A cover is needed between the battery bay of a small robot and the 5 mm wiring space above it, so that loose wires stay off the packs. It is clamped between M3 columns at x ±43, y ±56 from its centre. Other columns bridge the same height outside it, which fixes its thickness at 3 mm. Two battery connectors, 10.2 x 5.2 mm in section, must pass through one after the other during assembly. Their four 2.3 mm wires then stay in the opening, near x 0 and between y 4 and 12, and turn aft, toward +x, just above the lid. Gearmotors of 25 mm diameter lie across the robot at x ±62.5, with their axes 6.5 mm below the lid's underside. It carries only the wires' weight, indoors. Yearly need: 150.

With so little load, this can be a plain plate. I print it flat in PLA, which needs no tool for 150 a year.

The thickness is given. The length is mine to choose: 97 mm, just 5.5 mm beyond the column centres. At the height of the lid's underside a motor reaches in to x 51.8, so the edge at 48.5 clears it by 3.3 mm. A lid reaching past x 51.8 would need cut-outs for four motors.

The 123 mm width leaves the same 5.5 mm margin at the sides. The column holes are 3.4 mm for M3 studs.

One window, 24 x 16 mm with 3 mm corners, is centred at x 4, y 8. It passes a connector with room to turn it, and the wires then rise through it with room to bend.

The model, in CadQuery:

```python
"""Battery lid."""

import cadquery as cq

DECK_W = 123
DECK_T = 3
COLUMN_INSET = 5.5
INNER_X = 43
COLUMN_Y = DECK_W / 2 - COLUMN_INSET
SHORT_END = INNER_X + COLUMN_INSET
M3_CLEAR = 3.4
SUPPLY_Y = 8  # middle of the four supply wires on their way aft
LID_WINDOW = (24, 16)
LID_WINDOW_X = 4


def four(x, y):
    """A place and its mirror images in both middle planes."""
    return [(i * x, j * y) for i in (-1, 1) for j in (-1, 1)]


INNER_COLUMNS = four(INNER_X, COLUMN_Y)

window = (
    cq.Workplane("XY")
    .center(LID_WINDOW_X, SUPPLY_Y)
    .rect(*LID_WINDOW)
    .extrude(DECK_T)
    .edges("|Z")
    .fillet(3)
)

lid = (
    cq.Workplane("XY")
    .rect(2 * SHORT_END, DECK_W)
    .extrude(DECK_T)
    .cut(window)
    .pushPoints(INNER_COLUMNS)
    .circle(M3_CLEAR / 2)
    .cutThruAll()
)

result = lid
```
